When our circuit breaker trips, a lever gives way under the toggle that holds the contacts shut. This brief is for the pin that lever turns on: one a breaker, 3,000 a year.

The pin spans two steel frame plates, each 3 mm thick and 80 mm apart inside, with 12 mm bores. All else on it has a 16 mm bore. Measured from the middle, the lever is 8 mm thick and centred, and a spring guide 4 mm thick sits 13 mm to the right. Loose spacer tubes fill the rest. The lever swings 47 degrees at every operation and must turn freely; the pivot is greased. The pin may not creep out sideways.

Its worst load comes at the peak of an 80 kA fault. By estimate the toggle then pushes the lever with 6 kN and the latch holds it with 5 kN. The two act nearly the same way, so allow 11 kN on the pin at the lever.

The load sits in the middle of an 80 mm span, so bending decides this pin. I turn it from 42CrMo4, harden it and grind it.

The body is 15.9 mm in diameter. With 11 kN spread over the 8 mm lever and supports 83 mm apart, the moment is 5500 x 41.5 - 11,000 x 8/8 = 217 N m. Over a section modulus of 395 mm³ that is 550 MPa, which the hardened steel can carry. A plain 11.9 mm pin straight through the frames' bores would see about 1300 MPa.

Only the ends are turned down, to 11.9 mm. Their shoulders stand 79.9 mm apart between the frames, so the plates themselves trap the pin and it needs no clips. The ends finish flush with the plates' outsides. In its 16 mm bore the lever has 0.1 mm of play and turns freely. Grinding gives it a smooth track, and blackening with grease keeps off rust.

CAD program (OpenSCAD, mm):

```openscad
// Trip pivot.

$fn = 96;

PIN_PLAY = 0.1;
PLATE = 3;
FRAME_X = 40;
TRIP_PIVOT_D = 16;
TRIP_PIVOT_END = 12;

end = TRIP_PIVOT_END - PIN_PLAY;
body = TRIP_PIVOT_D - PIN_PLAY;
lead = 0.5;

tip = FRAME_X + PLATE;
shoulder = FRAME_X - 0.05;

// A turned body along x, chamfered at both ends.
rotate([0, 90, 0])
    rotate_extrude()
        polygon([
            [0, -tip],
            [end / 2 - lead, -tip],
            [end / 2, -tip + lead],
            [end / 2, -shoulder],
            [body / 2, -shoulder],
            [body / 2, shoulder],
            [end / 2, shoulder],
            [end / 2, tip - lead],
            [end / 2 - lead, tip],
            [0, tip]
        ]);
```
